- Task: carry a lifting table on the nut of an upright lead screw, and keep dirt and fingers off the thread above the nut. Guards hung from the table's edges screen the thread that is bared below the nut as the table rises.
- Datum: the top face of the nut's flange.
- Nut: flange 46 mm across, with four M4 threads on a 38 mm circle. Its 22 mm body stands 17 mm above the datum.
- Screw: 16 mm thread, reaching 97 mm above the datum when the table is down.
- Table: flat underside 120.65 mm above the datum, with access to screws from above.
- Load: up to 800 N in compression.
- Quantity: 80 a year.

Compression is no problem: 800 N on a 30 mm tube with a 3.95 mm wall is under 3 MPa. The screws at either end set the shape.

At the foot, a 46 x 6 mm flange matches the nut's. M4 cap heads on the 38 mm circle reach in to a radius of 15.5 mm, so the tube must stay under 31 mm across. It is 30 mm.

The bore is 22.1 mm, which centres the tube on the nut's body. It stops 104.15 mm up, 7 mm above the screw's end. The closed top is 16.5 mm thick and takes two blind M5 threads, 18 mm apart, with 11.5 mm of thread each. It also covers the lead screw from above.

The part is turned from 6061 bar and bored from the flange end. The screw holes are drilled in a jig.

CAD program (CadQuery, mm):

```python
"""Nut tube."""

import cadquery as cq

WALL = 3
DECK_TOP = 405


def turned(profile):
    """A solid of revolution about z from corners (diameter, z)."""
    return cq.Workplane("XZ").polyline([(d / 2, z) for d, z in profile]).close().revolve(360, (0, 0, 0), (0, 1, 0))


def blind(d, pitch, z0, thread, depth):
    """Blind tapped hole down along z from z0: the thread, the tap drill and its point."""
    core = d - pitch
    return turned([(0, z0), (d, z0), (d, z0 - thread), (core, z0 - thread), (core, z0 - depth), (0, z0 - depth - 0.3 * core)])


T_PLATE = 6.35
NUT_Z = 265
NUT_FLANGE = 10
TABLE_Z = DECK_TOP - WALL - T_PLATE
TUBE_L, TUBE_TOP_SCREWS = TABLE_Z - NUT_Z - NUT_FLANGE, [(-9, 0), (9, 0)]
TUBE_BORE_L = TUBE_L - 16.5
NUT_TUBE = [(0, TUBE_BORE_L), (22.1, TUBE_BORE_L), (22.1, 0.5), (23.1, 0), (45, 0), (46, 0.5), (46, 5.5), (45, 6), (30, 6), (30, TUBE_L - 0.5), (29, TUBE_L),
            (0, TUBE_L)]

tube = turned(NUT_TUBE)
nut_screws = cq.Workplane("XY").polarArray(38 / 2, 45, 360, 4).circle(4.5 / 2).extrude(6)
tube = tube.cut(nut_screws)

top_screw = blind(5, 0.8, TUBE_L, 11.5, 13.5)
for x, y in TUBE_TOP_SCREWS:
    tube = tube.cut(top_screw.translate((x, y, 0)))

result = tube
```
